Turning this upright screw sets a pipettor's dose by moving a guided brass nut, M8 x 1 and 12 mm high, through 10.75 mm; the nut pushes down with up to 94 N, and the setting must not creep. Heights count from a thrust washer, 5.3 mm in bore and 1 mm thick, with a 5 mm bearing hole 6.5 mm deep beneath it: a rocker straddles the screw with a 13 mm slot, a counter's 9 mm hub sits from 34.3 to 61.3, a wave washer of 6.4 mm bore needs 0.7 mm under a face at 64.3, a 6 mm hole in the deck guides the top, and a knob stem with a 6 mm bore starts at 71.3. Three hundred a year run indoors under a cover.

The screw both carries the nut and locates it, so one turned piece has thread, bearings and stop. With a 1 mm pitch the thread rises only 1 / (π x 7.35) = 0.043, less than any likely friction, so 94 N cannot turn it back.

The nut starts on the thrust washer and ends at a 10 mm collar, 22.75 mm up: 22.75 − 12 = 10.75 mm. The collar passes the rocker's slot with 1.5 mm each side. A 2 mm relief below it lets the thread run out.

Above the collar an 8.97 mm stem fits the counter's hub. It ends in a shoulder at 63.6 mm, which squeezes the wave washer to 0.7 mm and takes out the end play. The ends are 4.96 and 5.96 mm, with 0.04 mm of play in their holes.

17-4PH is bought aged, so no heat treatment distorts the thread. Lower journal and thread are cut together, to run true.

The part in CadQuery (millimetres):

```python
"""Volume screw. z = 0 bears on the thrust washer; the collar ends the nut's travel."""

import cadquery as cq

STROKE, BLOW_OUT = 15.9, 2.5  # 200 microlitres, and 31 more
DECK_Z = 131
DECK_T = 8
DECK_TOP = DECK_Z + DECK_T
ROCKER_Z = 92
ROCKER_R = 35
ROCKER_T = 10
STOP_R = 22
HALF = (STROKE + BLOW_OUT) / 2
NUT_H = 12
NUT_TRAVEL = 9.75
NUT_Z, NUT_SPARE = ROCKER_Z - HALF * STOP_R / ROCKER_R - ROCKER_T / 2 - NUT_H, 0.5  # spare travel at each end, for calibration
SCREW_Z, COLLAR_Z = NUT_Z - NUT_SPARE, NUT_H + NUT_TRAVEL + 2 * NUT_SPARE
WAVE_SEAT = 2
WAVE_GAP = 0.7
STEM_Z = DECK_TOP + 1
STEM_D = 9


def turned(*corners):
    """A half section of (radius, z) corners, revolved."""
    return cq.Workplane("XZ").polyline(corners).close().revolve(360, (0, 0, 0), (0, 1, 0))


collar, shoulder, end = COLLAR_Z, DECK_Z + WAVE_SEAT - WAVE_GAP - SCREW_Z, STEM_Z + 10 - SCREW_Z
r = STEM_D / 2 - 0.015

result = turned((0, -6.5), (2.2, -6.5), (2.48, -6.2), (2.48, 0), (3.4, 0), (4, 0.6), (4, collar - 2), (3.3, collar - 2), (3.3, collar), (5, collar),
              (5, collar + 3), (r, collar + 3), (r, shoulder), (2.98, shoulder), (2.98, end - 0.4), (2.6, end), (0, end))
```
